Background: a truck's drive unit hangs in an opening in its steel deck, on a removable 20 mm plate. One such part along each side of the opening receives that plate.

Measure u from the deck's edge into the opening, v forward from the chassis wall at the opening's rear.

- The plate rests level with the deck's underside and starts at u = 1.
- Its M10 × 35 screws stand at u = 16, v = 21, 103 and 185.
- The deck above is 20 mm thick and can be joined to. So can the chassis wall at v = 0.
- A bearing ring comes as near as u = 48; under the deck, 45 mm is free outward.
- A gear under the bearing ring reaches u = 30.5. It lies below this part, but must pass it when the drive is lifted out with its plate.
- Load: up to 4.9 kN, pulling upward through the screws; when the truck is slung, the drive, about 75 kg, rests on the pair.
- The two sides are mirrored. 600 pieces a year.

The wheel pushes the drive plate up, so the screws pull this part against the deck's edge. Only its outer side is prised away, with 4.9 kN × 16 / 32 = 2.5 kN; a weld with a 4 mm throat along the 200 mm sees 3 MPa from that. A plain flat bar shape is enough. It is laser cut from 20 mm S355 and tapped, then welded under the deck and to the wall.

It is 60 mm wide: 32 mm lie under the deck for the weld and 28 mm form the ledge. The ledge stays 20 mm clear of the bearing ring, but only 2.5 mm clear of the gear as the drive is lifted out, so it must not grow wider. The length of 200 mm takes in all three screws, with 15 mm beyond the last.

Bending is slight: 4.9 kN × 16 mm = 78 N·m at the deck's edge, over 13.3 cm³, is 6 MPa. The thickness is there for the threads. The screws leave 15 mm for engagement below the drive plate, one and a half diameters.

The holes go right through, so the same piece turned over serves the other side.

The model, in build123d:

```python
"""Bearer. Lies under a deck's edge, and carries the drive plate; drawn as the left one, seen from the front.

The deck's edge (u = 0) is at x = 2, and u runs to +x; the chassis wall (v = 0) is at y = -165, and v runs to -y.
z = 0 is the middle of the thickness.
"""

from build123d import *

SIDES = (-1, 1)
PLATE_T = 20
CHEEK_Y = -165
BAY_X = (-161, 233)
BAY_SCREW_IN = 16
BAY_SCREW_Y = (-350, -268, -186)
BEARER_W, BEARER_L, BEARER_LEDGE = 60, 200, 28


def area(u, v, r=0, mode=Mode.ADD):
    """A rectangle between two values on each axis of a sketch."""
    with Locations((sum(u) / 2, sum(v) / 2)):
        if r:
            RectangleRounded(abs(u[1] - u[0]), abs(v[1] - v[0]), r, mode=mode)
        else:
            Rectangle(abs(u[1] - u[0]), abs(v[1] - v[0]), mode=mode)


def pierce(points, d):
    """Round holes in a sketch."""
    with Locations(*points):
        Circle(d / 2, mode=Mode.SUBTRACT)


BAY_SCREW_X = [x - s * BAY_SCREW_IN for s, x in zip(SIDES, BAY_X)]
BEARER_X = [x + s * (BEARER_W / 2 - BEARER_LEDGE) for s, x in zip(SIDES, BAY_X)]

with BuildPart() as bearer:
    with BuildSketch():
        area((-BEARER_W / 2, BEARER_W / 2), (CHEEK_Y - BEARER_L, CHEEK_Y))
        pierce([(BAY_SCREW_X[0] - BEARER_X[0], y) for y in BAY_SCREW_Y], 10)
    extrude(amount=PLATE_T / 2, both=True)

result = bearer.part
```
